This is the bottom and sides of a drawer for A4 paper and up to 2 kg; its end walls, 226 mm wide and 75 mm high, are separate. It slides on two fixed guides. Measure x from the centreline, z from the guides' running faces, and y rearward from the tray's front end when shut. The running faces begin at x ±114.5 and their front mouths are at y 12.4; upper flanges lie at z 18.4, and posts at x ±124.4. A 16 mm bumper hangs from each upper flange at x ±120, y 35.4, down to z 8.4, and must stop the drawer both when shut and after 250 mm of travel. The drawer front's lower flange lies at z -76.5 and its side flanges at x ±121.9. A back panel stands at y 405.4, and the bumpers can give 3 mm. Open, the drawer must not tip out. Yearly need: 120,000.

Everything that slides and stops can be folded from the tray's own 0.5 mm DC01 sheet. The sides stand at x ±113.5, 1 mm from the guides, and fold outward at the top into runners that reach x ±120. The length is 402 mm, which leaves 0.4 mm at the back when the bumpers are squeezed.

At full travel the load hangs ahead of the guides' mouths and the rear wants to lift. So the runners' ends turn up into shoes 17.4 mm high, 1 mm less than the guide allows. The rear shoe is about 109 mm long and bears up against the upper flange. Rounded corners of 3 mm lead the shoes in.

Each shoe ends in a 5 mm flap turned inward, which meets the bumper flat: the front flap when shut, the rear one at 250 mm. The plain runner between them passes under the bumper.

A progressive die folds the tray from a strip that runs along it, so the open section slides off the tool. Powder coating follows the welding of the ends.

The part in OpenSCAD (millimetres):

```openscad
// Drawer tray. Its underside is z = 0, so the guides' running faces are at z = 76; its front end is y = 0.

$fn = 96;

DEPTH = 410;
THIN_T = 0.5;
PANEL_T = 0.6;
STIFF_T = 0.8;
BEND_R = 0.8;
RELIEF_D = 0.5;
FIT = 0.5;  // between two panels: room for the coat and the scatter of the bends
CASE_Y = DEPTH / 2 - 2;  // half the depth of the cabinet's case, without what stands out in front and behind
POST_D = 20;
BAY_Y = CASE_Y - POST_D;
FRONT_W = 245;
TRAY_X = 113.5;
TRAY_L = 402;
RUNNER_Z = 76;
TRAY_Y = PANEL_T - CASE_Y;
STROKE = 250;
TOP_PLAY = 1;
RUNNER_X = TRAY_X + 6.5;
SHOE_X = FRONT_W / 2 - PANEL_T - FIT;
GUIDE_H = 20;
WEB_Y = BAY_Y - 1;
SHOE_H = GUIDE_H - 2 * STIFF_T - TOP_PLAY;
SHOE_R = 3;
BUFFER_D = 16;
BUFFER_Y = WEB_Y - 15;
FLAP_W = 5;  // a shoe's end, turned in to meet the buffer flat
FLAP_Z = RUNNER_Z + 2;
FLAP_H = 12;
SHUT_Y = -BUFFER_Y - BUFFER_D / 2 - TRAY_Y;  // on the tray
OPEN_Y = STROKE - BUFFER_Y + BUFFER_D / 2 - TRAY_Y;
EPS = 0.01;

// How far a relief reaches from the outside of a bend.
function corner(t) = t + BEND_R + RELIEF_D;

function u_section(half, height) = [[-half, height], [-half, 0], [half, 0], [half, height]];

TRAY_ACROSS = [[-RUNNER_X, RUNNER_Z], each u_section(TRAY_X, RUNNER_Z), [RUNNER_X, RUNNER_Z]];
TRAY_SHOES = [[-SHOE_X, RUNNER_Z + SHOE_H], [-SHOE_X, RUNNER_Z], each u_section(TRAY_X, RUNNER_Z),
              [SHOE_X, RUNNER_Z], [SHOE_X, RUNNER_Z + SHOE_H]];
SHOE_SPANS = [[0, SHUT_Y - corner(THIN_T)], [OPEN_Y + corner(THIN_T), TRAY_L]];
TRAY_FLAPS = [[[SHOE_X, SHUT_Y - FLAP_W], [SHOE_X, SHUT_Y], [SHOE_X - FLAP_W, SHUT_Y]],
              [[SHOE_X - FLAP_W, OPEN_Y], [SHOE_X, OPEN_Y], [SHOE_X, OPEN_Y + FLAP_W]]];

function unit(v) = v / norm(v);

// The arc that rounds the square corner b between directions d and e.
function arc(b, d, e, r) =
    [for (w = [0 : 360 / $fn : 90]) b + r * ((sin(w) - 1) * d + (1 - cos(w)) * e)];

// A line of points with its inner corners rounded.
function rounded(p, radii) = [
    p[0],
    for (i = [1 : len(p) - 2])
        each arc(p[i], unit(p[i] - p[i - 1]), unit(p[i + 1] - p[i]), radii[i - 1]),
    p[len(p) - 1]
];

function reversed(list) = [for (i = [len(list) - 1 : -1 : 0]) list[i]];

// The outline of a section with square bends, rounded inside and outside.
module folded(t, points, r = BEND_R) {
    last = len(points) - 1;
    along = [for (i = [0 : last - 1]) unit(points[i + 1] - points[i])];
    left = [for (d = along) t * [-d.y, d.x]];
    radii = [for (i = [1 : last - 1]) cross(along[i - 1], along[i]) > 0 ? r + t : r];

    // along the points, then back along the sheet's other side
    other = [
        points[0] + left[0],
        for (i = [1 : last - 1]) points[i] + left[i - 1] + left[i],
        points[last] + left[last - 1]
    ];
    other_radii = [for (radius = radii) 2 * r + t - radius];
    polygon(concat(rounded(points, radii), reversed(rounded(other, other_radii))));
}

// A section across the tray, from y = start to y = end.
module lengthwise(start, end) {
    translate([0, end, 0])
        rotate([90, 0, 0])
            linear_extrude(end - start)
                children();
}

// Cuts the upper corner at y = 0, z = 0 of shoes that run towards +y.
module corner_cutter() {
    rotate([90, 0, 90])
        linear_extrude(2 * SHOE_X + 2, center = true)
            difference() {
                translate([-EPS, -SHOE_R]) square(SHOE_R + EPS);
                translate([SHOE_R, -SHOE_R]) circle(SHOE_R);
            }
}

// Bottom, and sides with runners, shoes and flaps
module tray() {
    difference() {
        union() {
            lengthwise(0, TRAY_L) folded(THIN_T, TRAY_ACROSS);
            for (span = SHOE_SPANS)
                lengthwise(span[0], span[1]) folded(THIN_T, TRAY_SHOES);
            for (points = TRAY_FLAPS, side = [0, 1])
                mirror([side, 0, 0])
                    translate([0, 0, FLAP_Z])
                        linear_extrude(FLAP_H)
                            folded(THIN_T, points);
        }
        // the shoes' round corners lead them into the guides
        for (span = SHOE_SPANS) {
            translate([0, span[0], RUNNER_Z + SHOE_H]) corner_cutter();
            translate([0, span[1], RUNNER_Z + SHOE_H]) mirror([0, 1, 0]) corner_cutter();
        }
    }
}

tray();
```
